Under each motor of a spraying drone sits a box for the motor's controller board. It is also part of the stack that carries the motor.

Datum: the rotor's axis and the arm clamp's flat top; x runs outward along the arm, y across it.
- Four M4 screws rise from the clamp to the motor at x ±30, y ±27.5 mm. They carry 225 N of lift and 10 N m of torque.
- A lid closes the box at 17.5 mm height. It has M3 clearance holes at x -78, y ±26 mm and a 1.2 mm sealing cord.
- The board hangs from the lid, its lower face at 14.9 mm. It is 119 x 57 mm, centred at x -20.5 mm, and may be notched round screws. Its parts need 9 mm below it.
- Leads rise through a 15 x 22 mm window in the clamp, centred at x 32 mm.
- Hosed down daily. Output: 800 a year.

The box is pocketed from 6061 flat bar, which needs no casting die at 800 a year. It measures 127 x 65 x 17.5 mm, with 3 mm walls that leave 1 mm round the board. The 2 mm floor leaves 12.9 mm under the board for its parts.

The motor's screws pass through solid bosses of 5 mm radius that grow out of the walls. They take the clamping load, so the rim and lid aren't bent. The pocket runs round them, so the screw holes lie outside the sealed room. Between hole and pocket there is 2.75 mm of flat land for the cord.

The lid's M3 threads are blind, so they can't leak. Round the cable window a 1.5 mm collar rises 3 mm above the floor. With the window's own depth it makes a 5 mm deep well for potting round the leads. Inner corners have a radius of 3.2 mm or more, for a 6 mm cutter.

The part in CadQuery (millimetres):

```python
"""Controller housing. z runs up from the axis of the arm's tube, so the clamp's flat top is z = 23."""

import math
import cadquery as cq

CORNERS = ((1, -1), (1, 1), (-1, 1), (-1, -1))  # signs of x and y
PITCH = {2.5: 0.45, 3: 0.5, 4: 0.7, 5: 0.8, 6: 1}  # ISO 261 coarse threads
CLEAR = {2.5: 2.9, 3: 3.4, 4: 4.5, 5: 5.5, 6: 6.6}  # ISO 273 medium holes
CLAMP_TOP = 23
CABLE_WINDOW = (32, 15, 22)
MOTOR_SCREWS = [(sx * 30, sy * 27.5) for sx, sy in CORNERS]
BOX_X, BOX_Y, BOX_WALL, BOX_FLOOR, BOX_R, BOSS_R, ROOM_R = (-84, 43), 32.5, 3, 2, 6, 5, 3.2
WINDOW_R, WINDOW_COLLAR, COLLAR_TOP = 4.5, 1.5, 28  # a collar round the cable window holds the potting
LID_Z = 40.5
LID_SCREWS = [(-78, 26), (-78, -26)]
BOX_CHAMFER = 1.5


def towards(centre, point, distance):
    """The point at a distance from the centre, on the way to another point."""
    dx, dy = point[0] - centre[0], point[1] - centre[1]
    scale = distance / math.hypot(dx, dy)
    return (centre[0] + dx * scale, centre[1] + dy * scale)


def box_room(z, collar=False):
    """The room inside the housing from z up, round its screw bosses and, if asked, the window's collar."""
    left, right, back = BOX_X[0] + BOX_WALL, BOX_X[1] - BOX_WALL, BOX_Y - BOX_WALL
    mx, my = MOTOR_SCREWS[1]
    lx, ly = LID_SCREWS[0]
    reach = BOSS_R + ROOM_R

    # centres of the room's corner rounds
    right_x, left_x, back_y = right - ROOM_R, left + ROOM_R, back - ROOM_R
    right_y = my - math.sqrt(reach**2 - (right_x - mx) ** 2)
    left_y = ly - math.sqrt(reach**2 - (left_x - lx) ** 2)
    dx = math.sqrt(reach**2 - (my - back_y) ** 2)

    half = cq.Workplane("XY", origin=(0, 0, z))
    if collar:
        r = WINDOW_R + WINDOW_COLLAR
        x0 = CABLE_WINDOW[0] - CABLE_WINDOW[1] / 2 - WINDOW_COLLAR
        x1 = CABLE_WINDOW[0] + CABLE_WINDOW[1] / 2 + WINDOW_COLLAR - r
        y1 = CABLE_WINDOW[2] / 2 + WINDOW_COLLAR
        corner = (x1, y1 - r)
        collar_y = corner[1] + math.sqrt((r + ROOM_R) ** 2 - (right_x - x1) ** 2)
        half = (
            half.moveTo(x0, 0)
            .lineTo(x0, y1 - r)
            .tangentArcPoint((x0 + r, y1), relative=False)
            .lineTo(x1, y1)
            .tangentArcPoint(towards(corner, (right_x, collar_y), r), relative=False)
            .tangentArcPoint((right, collar_y), relative=False)
        )
    else:
        half = half.moveTo(right, 0)

    return (
        half.lineTo(right, right_y)
        .tangentArcPoint(towards((mx, my), (right_x, right_y), BOSS_R), relative=False)
        .tangentArcPoint(towards((mx, my), (mx - dx, back_y), BOSS_R), relative=False)
        .tangentArcPoint((mx - dx, back), relative=False)
        .lineTo(dx - mx, back)
        .tangentArcPoint(towards((-mx, my), (dx - mx, back_y), BOSS_R), relative=False)
        .tangentArcPoint(towards((-mx, my), (-mx - dx, back_y), BOSS_R), relative=False)
        .tangentArcPoint((-mx - dx, back), relative=False)
        .lineTo(lx + reach, back)
        .tangentArcPoint((lx + BOSS_R, back_y), relative=False)
        .lineTo(lx + BOSS_R, ly)
        .tangentArcPoint(towards((lx, ly), (left_x, left_y), BOSS_R), relative=False)
        .tangentArcPoint((left, left_y), relative=False)
        .lineTo(left, 0)
        .close()
        .extrude(LID_Z)
        .mirror("XZ", union=True)
    )


cable_window = (
    cq.Workplane("XY")
    .center(CABLE_WINDOW[0], 0)
    .rect(CABLE_WINDOW[1], CABLE_WINDOW[2])
    .extrude(LID_Z)
    .edges("|Z")
    .fillet(WINDOW_R)
)

box = (
    cq.Workplane("XY", origin=(0, 0, CLAMP_TOP))
    .center(sum(BOX_X) / 2, 0)
    .rect(BOX_X[1] - BOX_X[0], 2 * BOX_Y)
    .extrude(LID_Z - CLAMP_TOP)
    .edges("|Z")
    .fillet(BOX_R)
    .faces("<Z")
    .edges()
    .chamfer(BOX_CHAMFER)
    .cut(box_room(COLLAR_TOP))
    .cut(box_room(CLAMP_TOP + BOX_FLOOR, collar=True))
    .cut(cable_window)
)

# the lid's blind threads have core holes three pitches deeper
box = (
    box.faces(">Z")
    .workplane(origin=(0, 0, LID_Z))
    .pushPoints(MOTOR_SCREWS)
    .hole(CLEAR[4])
    .pushPoints(LID_SCREWS)
    .hole(3, 8)
    .pushPoints(LID_SCREWS)
    .hole(3 - PITCH[3], 8 + 3 * PITCH[3])
)

result = box
```
